Four linear slides in each wafer aligner, two to a station, need a plate that joins the guide block to everything it moves, which makes 600 plates a year. Let the datum be the centre of the block's top, x outward. The block is 43.4 x 32 mm with M3 threads, 4.5 mm deep, on a 25 mm square; its end caps reach x = ±29.4 and lie 0.3 mm lower. A post 12 mm thick and 20 mm wide stands with its inner face at x = 21 and has M4 threads in its foot at x = 27, y = ±5. A 4 mm link pin is pressed in at (-26, 0), and its bearing starts 12 mm above the block. An M3 spring peg at (-26, -13) is pulled inward with 20.7 N. Wafer forces put 1.4 N m on the block, and an earth lead with an M4 screw must drain charge from the plate.

The plate has to place post and pin square to the guide, so it takes its directions from milled edges, not from screws. Aluminium 6061-T6 keeps the moving mass low, and nickel plating lets charge through.

It measures 66 x 38 x 9 mm. A lip, 3 mm wide and 2 mm deep, hangs along one edge and bears on the block's side. At the outer end a seat 1 mm deep gives the post a step at x = 21.

The 9 mm thickness leaves 3 mm under the link's bearing. It also sinks the M3 heads by 4.5 mm, so that M3 x 8 screws enter the block by 3.5 mm, short of the threads' end. The 1.4 N m is only 56 N over their 25 mm spacing. The post's screws enter from below, over the guide's end cap; their counterbores are 4.4 mm deep for 4 mm heads, which stay clear of it. The earth lead's M4 thread lies in the middle.

CAD program (build123d, mm):

```python
"""Slide plate."""

from build123d import *

STAND, HANG = (Align.CENTER, Align.CENTER, Align.MIN), (Align.CENTER, Align.CENTER, Align.MAX)
UP = (0, 0, 1)
DOWN = (0, 0, -1)
RIGHT = (1, 0, 0)
BOTH = (1, -1)
CLEAR = {2: 2.4, 2.5: 2.9, 3: 3.4, 4: 4.5, 5: 5.5}
COUNTERBORE = {2.5: 5, 3: 6, 4: 8}
LEAD_IN = 0.3
POST_X = 184
POST_T = 12
POST_SCREW_PITCH = 10
GUIDE_X = 163
GUIDE_Y = 36
BLOCK_W = 32
BLOCK_PITCH = 25
BLOCK_SCREWS = [(i * BLOCK_PITCH / 2, j * BLOCK_PITCH / 2) for i in BOTH for j in BOTH]
POST_SEAT = 1
SLIDE_T = 9
SLIDE_SUNK = 4.5
SLIDE_LIP = (3, 2)
SLIDE_L = 2 * (POST_X + POST_T - GUIDE_X)
LINK_L = 125
SMALL_BEARING = (4, 5.6, 9, 4)
PIN_D = SMALL_BEARING[0]
ARM_PIN = (12, GUIDE_Y)
SLIDE_PIN_X = ARM_PIN[0] + LINK_L
SPRING_Y = -13


def facing(way, x, y, z):
    """A place whose z axis points that way."""
    return Plane((x, y, z), x_dir=UP if way[2] == 0 else RIGHT, z_dir=way).location


def drill(places, diameter, depth):
    with Locations(*places):
        Cylinder(diameter / 2, depth, align=HANG, mode=Mode.SUBTRACT)


def ream(places, diameter, depth):
    """A fitting hole with a lead-in."""
    drill(places, diameter, depth)
    with Locations(*places):
        Cone(diameter / 2, diameter / 2 + LEAD_IN, LEAD_IN, align=HANG, mode=Mode.SUBTRACT)


def sunk(size):
    """The depth of a cap screw's counterbore."""
    return size + 0.4


def counterbore(places, size, depth, head=None):
    drill(places, CLEAR[size], depth)
    drill(places, COUNTERBORE[size], head or sunk(size))


lip_w, lip_h = SLIDE_LIP
with BuildPart() as plate:
    Box(SLIDE_L, BLOCK_W + 2 * lip_w, SLIDE_T, align=STAND)
    with Locations((0, -(BLOCK_W + lip_w) / 2, 0)):
        Box(SLIDE_L, lip_w, lip_h, align=HANG)
    with Locations(((SLIDE_L - POST_T) / 2, 0, SLIDE_T)):
        Box(POST_T, 2 * BLOCK_W, POST_SEAT, align=HANG, mode=Mode.SUBTRACT)
    counterbore([(x, y, SLIDE_T) for x, y in BLOCK_SCREWS], 3, SLIDE_T, SLIDE_SUNK)
    counterbore([facing(DOWN, (SLIDE_L - POST_T) / 2, j * POST_SCREW_PITCH / 2, 0) for j in BOTH], 4, SLIDE_T)
    ream([(SLIDE_PIN_X - GUIDE_X, 0, SLIDE_T)], PIN_D, SLIDE_T)
    drill([(SLIDE_PIN_X - GUIDE_X, SPRING_Y, SLIDE_T)], 3, SLIDE_T)  # M3
    drill([(0, 0, SLIDE_T)], 4, SLIDE_T)  # M4, for the bonding lead

result = plate.part
```
